Design the body that plugs the mouth of a refillable wine bottle and carries its rubber seal. Heights count from the seal's upper face, on the bottle's axis. A bail of 2.4 mm wire crosses at +3 mm, leans 6° when shut and pulls down with up to 240 N. It comes ready bent, with 1.8 mm inside its corners, and has to be threaded through; by estimate that takes a passage 11.3 mm wide. The body must rock on the wire so as to seat squarely.

The seal is a removable ring. Its bore is 12.0 mm wide down to -1.2, narrows at 45° to 8.6 mm and ends at -5.5; a cuff 22.0 mm wide inside stands 1 mm up. It wants 0.4 mm of stretch on the radius and must not slip off. The glass lip lies at -2.3, with an 18 mm bore. Wine touches the part, and 500,000 a year are made.

Wine contact, a close fit to the rubber and half a million pieces point to injection-moulded polypropylene, in white.

The cross hole decides the head. It is a rounded triangle, 11.6 mm wide at the top for threading. Its flanks fall at 40°, more than the wire's 6° lean plus about 17° of friction, so the wire slides to the seat. The hole widens by 0.75° from the middle to both ends, which lets two slides withdraw and the head rock.

The head is about 25 mm across and 11.4 mm high, with a 3 mm edge radius. Two pockets beside the hole thin it against sinking. They stop at 9 mm radius, which leaves an unbroken ring to press on the seal.

Below, a 12.8 mm boss and a 9.4 mm stem stretch the rubber by the wanted 0.4 mm. A 12.4 mm button holds it, with a tapered nose that finds the mouth. A core hollows the stem to walls of about 1.9 mm.

CAD program (FreeCAD, mm):

```python
"""Stopper."""

import FreeCAD as App
import Part
from FreeCAD import Vector
from math import radians, sin, sqrt, tan

HEAD_H = 10.8
HEAD_FOOT_R = 11.4
HEAD_TOP_R = 12.8
HEAD_EDGE_R = 3
CROWN = 0.6
CROWN_R = 100
SEAT_Z = 3  # the bail's bridge above the head's underside
HOLE_W = 11.6
HOLE_SLOPE = 40  # of the cross hole's flanks
DRAFT = 0.75
BOSS_R = 6.4
BOSS_H = 1.2
STEM_R = 4.7
STEM_H = 5.5
BUTTON_R = 6.2
BUTTON_H = 3
BUTTON_RIM = 1
NOSE_R = 4
CORE_R = 2.8
CORE_TOP = -0.2
POCKET_R = 9  # inside the ring that presses on the lip
POCKET_Y = 6.8
POCKET_H = 8.8
WIRE = 2.4
PLAY = 0.1
LOBE_Y = (HOLE_W - WIRE) / 2 - PLAY  # the cross hole's upper corners
LOBE_Z = SEAT_Z + PLAY + LOBE_Y * tan(radians(HOLE_SLOPE))


def profile(corners):
    """Half the section of a round body, from its corners (r, z, edge radius)."""
    points = [Vector(r, 0, z) for r, z, radius in corners]
    arcs = []
    for i, (r, z, radius) in enumerate(corners):
        p = points[i]
        a = (points[i - 1] - p).normalize()
        b = (points[(i + 1) % len(points)] - p).normalize()
        half = a.getAngle(b) / 2
        length = radius / tan(half)
        middle = p + (a + b).normalize() * (radius / sin(half) - radius)
        arcs.append((p + a * length, middle, p + b * length))

    edges = []
    for i, (start, middle, end) in enumerate(arcs):
        edges.append(Part.makeLine(arcs[i - 1][2], start))
        if corners[i][2]:
            edges.append(Part.Arc(start, middle, end).toShape())
    return Part.Face(Part.Wire(edges))


def segment(z):
    r = POCKET_R - z * slope
    y = POCKET_Y + z * slope
    fillet = 0.6
    # Centre of the right fillet, and its ends on the chord and on the arc
    x = sqrt((r - fillet)**2 - (y + fillet)**2)
    centre = Vector(x, y + fillet, z)
    outward = Vector(x, y + fillet, 0).normalize()
    low = Vector(x, y, z)
    middle = centre + (outward + Vector(0, -1, 0)).normalize() * fillet
    high = centre + outward * fillet
    low_left, middle_left, high_left = [Vector(-p.x, p.y, p.z) for p in (low, middle, high)]
    return Part.Wire([
        Part.makeLine(low_left, low),
        Part.Arc(low, middle, high).toShape(),
        Part.Arc(high, Vector(0, r, z), high_left).toShape(),
        Part.Arc(high_left, middle_left, low_left).toShape(),
    ])


slope = tan(radians(DRAFT))

# Head, boss, hollow stem, and a button with a tapered nose
stopper = profile([
    (0, HEAD_H + CROWN, 0),
    (0, CORE_TOP, 0),
    (CORE_R - (STEM_H + BUTTON_H) * slope, CORE_TOP, 1),
    (CORE_R, -STEM_H - BUTTON_H, 0.5),
    (NOSE_R, -STEM_H - BUTTON_H, 0.8),
    (BUTTON_R, -STEM_H - BUTTON_RIM, 0.8),
    (BUTTON_R, -STEM_H, 0.5),
    (STEM_R, -STEM_H, 0.6),
    (STEM_R, -BOSS_H - BOSS_R + STEM_R, 1),
    (BOSS_R, -BOSS_H, 0.6),
    (BOSS_R, 0, 0.4),
    (HEAD_FOOT_R, 0, 0.4),
    (HEAD_TOP_R, HEAD_H, HEAD_EDGE_R),
    (HEAD_TOP_R / 3, HEAD_H + CROWN, CROWN_R),
]).revolve(Vector(0, 0, 0), Vector(0, 0, 1), 360)

# Cross hole, a rounded triangle: the ready-bent bail is threaded through its wide top, and slides down its flanks to the seat
sections = [
    Part.makePolygon([
        Vector(x, 0, SEAT_Z + PLAY),
        Vector(x, LOBE_Y, LOBE_Z),
        Vector(x, -LOBE_Y, LOBE_Z),
        Vector(x, 0, SEAT_Z + PLAY),
    ]).makeOffset2D(WIRE / 2 + PLAY + abs(x) * slope)
    for x in (-HEAD_TOP_R, 0, HEAD_TOP_R)
]
stopper = stopper.cut(Part.makeLoft(sections, True, True))

# Two pockets keep the head from sinking; the gasket shuts them off on both sides
pocket = Part.makeLoft([segment(0), segment(POCKET_H)], True)
pocket = pocket.makeFillet(0.5, [e for e in pocket.Edges if e.BoundBox.ZMin > POCKET_H - 0.1])
stopper = stopper.cut(pocket).cut(pocket.rotated(Vector(0, 0, 0), Vector(0, 0, 1), 180))

result = stopper
Part.show(result)
```
